- Fixed axle for a front idler wheel of a rubber track.
- It spans two side plates whose inner faces are 104 mm apart. M8 screws reach it from outside through 9 mm holes, and end 12.4 mm inside those faces.
- A 6.35 mm guard plate with a 20.2 mm hole lies against each inner face. It hangs on this axle and the other idler's, and isn't fastened to the side plate.
- The idler runs on two ball bearings of 20 mm bore, centred 28 mm either side of the middle.
- Worst load: a jammed track pulls with 4.0 kN and wraps 144° round the wheel, which gives 7.6 kN, half on each bearing.
- Wet sludge reaches the ends.
- Needed: 8 a year.

With 3.8 kN on each bearing and support at the side plates' inner faces, 52 mm from the middle, the lever is 24 mm and the bending moment 91 N·m. A solid 20 mm bar has a section of 785 mm³, so the stress is about 116 MPa. That suits stainless 304, which needs no coating that the bearings could scrape off.

The axle is a plain turned bar, 20 mm across and 104 long, so its end faces meet the side plates and the screws clamp it there. If a jam overcomes the friction, the axle slips by up to 1 mm, until the screw bears in its 9 mm hole; 3.8 kN on the thread's root of 32.8 mm² is then 116 MPa of shear, which a steel screw bears. A shoulder would need thicker stock, and would keep an idler with both bearings already in it from sliding on.

Each end has an M8 thread 18 mm deep, more than the screw uses. The tapped holes stop outside the bearings' centres, so the axle is solid where it bends most. Chamfers of 0.5 mm help it into guards and bearings.

The part in build123d (millimetres):

```python
"""Idler axle."""

from math import hypot
from build123d import *

UP = (0, 0, 1)
DOWN = (0, 0, -1)
PX = (1, 0, 0)
UNDER = (Align.CENTER, Align.CENTER, Align.MAX)
PITCH = {2.5: 0.45, 3: 0.5, 4: 0.7, 5: 0.8, 6: 1, 8: 1.25, 10: 1.5, 12: 1.75, 14: 1.5, 16: 1.5}
TAP_DRILL = {2.5: 2.05, 3: 2.5, 4: 3.3, 5: 4.2, 6: 5, 8: 6.8, 10: 8.5, 12: 10.2, 14: 12.5, 16: 14.5}
GAP = 104  # between the side plates
IDLER_AXLE_D = 20


def facing(point, way):
    """A place at the point, with its z along the way."""
    return Plane(point, PX if way[2] else (-way[1], way[0], 0), way).location


def drill(points, d, depth, way=UP):
    """Plain holes into the face that looks along the way."""
    with Locations(*[facing(p, way) for p in points]):
        Cylinder(d / 2, depth, align=UNDER, mode=Mode.SUBTRACT)


def tap(points, d, depth, way=UP):
    """Blind threads, with room for the tap below them."""
    drill(points, d, depth, way)
    drill(points, TAP_DRILL[d], depth + 2 * PITCH[d], way)


def eased(corners):
    """A turned outline (r, z); a third number chamfers that corner."""
    out = []
    for before, corner, after in zip([corners[-1], *corners], corners, [*corners[1:], corners[0]]):
        if len(corner) == 2:
            out.append(corner)
            continue
        for other in (before, after):
            share = corner[2] / hypot(other[0] - corner[0], other[1] - corner[1])
            out.append((corner[0] + (other[0] - corner[0]) * share, corner[1] + (other[1] - corner[1]) * share))
    return out


def half_section(corners):
    with BuildSketch(Plane.XZ) as section:
        Polygon(*eased(corners), align=None)
    return section.sketch


def both_ends(corners):
    """A turned outline that is alike at both ends, from its upper half."""
    return [*corners, *[(r, -z, *rest) for r, z, *rest in reversed(corners)]]


def axle_outline(d):
    return both_ends([(d / 2, GAP / 2, 0.5), (0, GAP / 2)])


d = IDLER_AXLE_D

with BuildPart() as axle:
    revolve(half_section(axle_outline(d)), Axis.Z)
    tap([(0, 0, GAP / 2)], 8, 18)
    tap([(0, 0, -GAP / 2)], 8, 18, DOWN)

result = axle.part
```
